Diesel tank for a tracked harvester, mounted at the rear right behind the grain tank.

It must hold at least 70 l, for five hours' work and a reserve.

Neighbours, from the floor of the steel tray that it stands in:
- Tray: flanges 72 mm high on three sides, 435.6 mm apart across the machine. The rear is open.
- Two steel straps, 40 mm wide and 260 mm apart, run over the top at 547 mm height and down the rear face, 365.3 mm behind the tray's front flange. They turn the upper rear corner with a 45 mm inside radius.
- Filler: a push-in rubber cap for a 45 mm hole, in the top between the straps. Suction and return pass through the cap, which also vents the tank.

Loads: about 66 kg of fuel, shaken on rough ground. Sun, mud and diesel. 100 tanks a year.

Rotomoulding in HDPE makes a closed, seamless tank in one piece, and its simple mould suits 100 a year. The plastic resists diesel and doesn't rust under the straps.

The tank is 10 mm smaller each way than its place: 355 x 425 x 537 mm outside, with an even 6 mm wall. Inside, that is 343 x 413 x 525 mm, or 73 l after the rounded edges. A tank that comes out 1% small each way still holds just over 70 l.

All edges have a 45 mm radius. The powder builds an even wall there, and the straps and their rubber strips lie flat round the upper rear corner.

The neck stands 25 mm high and 80 mm wide in the middle of the top, clear of both straps. It is moulded closed and then drilled to 45 mm, so the cap seals in a cut hole of known size.

A tank that filled its place, at 365 x 435 x 547 mm, would miss its fit. It would have 0.3 mm a side across the tray, 0.3 mm in all between the front flange and the straps, and no room under the straps. The shrinkage of such a moulding varies by about 1% either way, which is 4 mm in the width and 5 mm in the height, and 40 degrees of warming add about 3 mm. Diesel soaks into HDPE and swells it by up to about 2%, which is another 9 mm in the width and 11 mm in the height. Together that is up to 16 mm in the width and 19 mm in the height. The smaller tank has about 10 mm to spare each way, which covers the moulding and the heat, up to 8 mm, but not the swelling. A smaller one still could fall short of 70 l. So the tray's designer is asked to make the tray 10 mm wider, and the straps' designer to run them 10 mm higher and 10 mm further back. That makes 20 mm each way. Until both have done so, a fully swollen tank is still too big for its place, by about 5 mm in the width and 9 mm in the height. Soft rubber strips, chosen to suit each tank, fill the gaps at the flanges and under the straps, and are changed for thinner ones once the tank has swollen. The first tanks must still be measured, new and after a month full of diesel, and the tray opened or the mould corrected.

The model, in OpenSCAD:

```openscad
// Fuel tank, in the harvester's coordinates: x rearward, y to the right, z up from the ground. The tray's floor is at z = 693.

$fn = 96;  // points around the tank, a multiple of 4

STOUT = 3;
DECK_Z = 690;
TRAY_Z = DECK_Z + STOUT;
FUEL_X = [1860, 2215];  // the tank is 10 smaller each way than its place, for scatter and heat; swelling also needs a wider tray and moved straps
FUEL_Y = [645, 1070];
FUEL_Z = [TRAY_Z, 1230];
FUEL_WALL = 6;
FUEL_R = 45;
BORE_D = 45;
NECK_H = 25;
TIP = 1;  // corner radius of the flats at the top and bottom

function middle(span) = (span[0] + span[1]) / 2;
function reversed(list) = [for (k = [len(list) - 1 : -1 : 0]) list[k]];

// Points of an arc, from one angle to another.
function arc(centre, r, from, to, steps) =
    [for (k = [0 : steps]) let (a = from + (to - from) * k / steps) centre + r * [cos(a), sin(a)]];

// A level rectangle around the tank, with its corners rounded about the centres of the tank's upright edges.
function box_ring(r, z) =
    let (
        n = $fn / 4,
        x = [FUEL_X[0] + FUEL_R, FUEL_X[1] - FUEL_R],
        y = [FUEL_Y[0] + FUEL_R, FUEL_Y[1] - FUEL_R],
        corners = [[x[1], y[1]], [x[0], y[1]], [x[0], y[0]], [x[1], y[0]]]
    )
    [for (q = [0 : 3], k = [0 : n - 1])
        let (a = 90 * q + 90 * k / (n - 1))
        [corners[q][0] + r * cos(a), corners[q][1] + r * sin(a), z]];

// A level circle around the neck's axis.
function neck_ring(r, z) =
    [for (k = [0 : $fn - 1])
        let (a = 360 * k / $fn)
        [middle(FUEL_X) + r * cos(a), middle(FUEL_Y) + r * sin(a), z]];

// Rings from the tank's bottom to the top of its neck.
function fuel_shape(inset) =
    let (
        r = FUEL_R - inset,
        foot = 4 + inset,
        lip = 9 - inset,
        top = FUEL_Z[1] - inset,
        body = concat(
            arc([0, FUEL_Z[0] + FUEL_R], r, 270, 360, 24),
            arc([0, FUEL_Z[1] - FUEL_R], r, 0, 90, 24)
        ),
        neck = concat(
            arc([40 - inset + foot, top + foot], foot, 270, 180, 12),
            arc([40 - inset - lip, top + NECK_H - lip], lip, 0, 90, 12)
        )
    )
    concat(
        [for (p = body) box_ring(max(p[0], TIP), p[1])],
        [for (p = neck) neck_ring(p[0], p[1])]
    );

// A closed skin over a row of rings, with a flat face on the first and the last.
module skin(rings) {
    n = len(rings[0]);
    last = (len(rings) - 1) * n;
    polyhedron(
        points = [for (ring = rings, p = ring) p],
        faces = concat(
            [[for (k = [0 : n - 1]) k]],
            [for (i = [0 : len(rings) - 2], k = [0 : n - 1], half = [0, 1])
                let (a = i * n + k, b = i * n + (k + 1) % n)
                half == 0 ? [a, a + n, b + n] : [a, b + n, b]],
            [[for (k = [n - 1 : -1 : 0]) last + k]]
        ),
        convexity = 6
    );
}

// Up the outside, down through the bore and back along the inside.
skin(concat(
    fuel_shape(0),
    [
        neck_ring(BORE_D / 2, FUEL_Z[1] + NECK_H),
        neck_ring(BORE_D / 2, FUEL_Z[1] + NECK_H - FUEL_WALL)
    ],
    reversed(fuel_shape(FUEL_WALL))
));
```
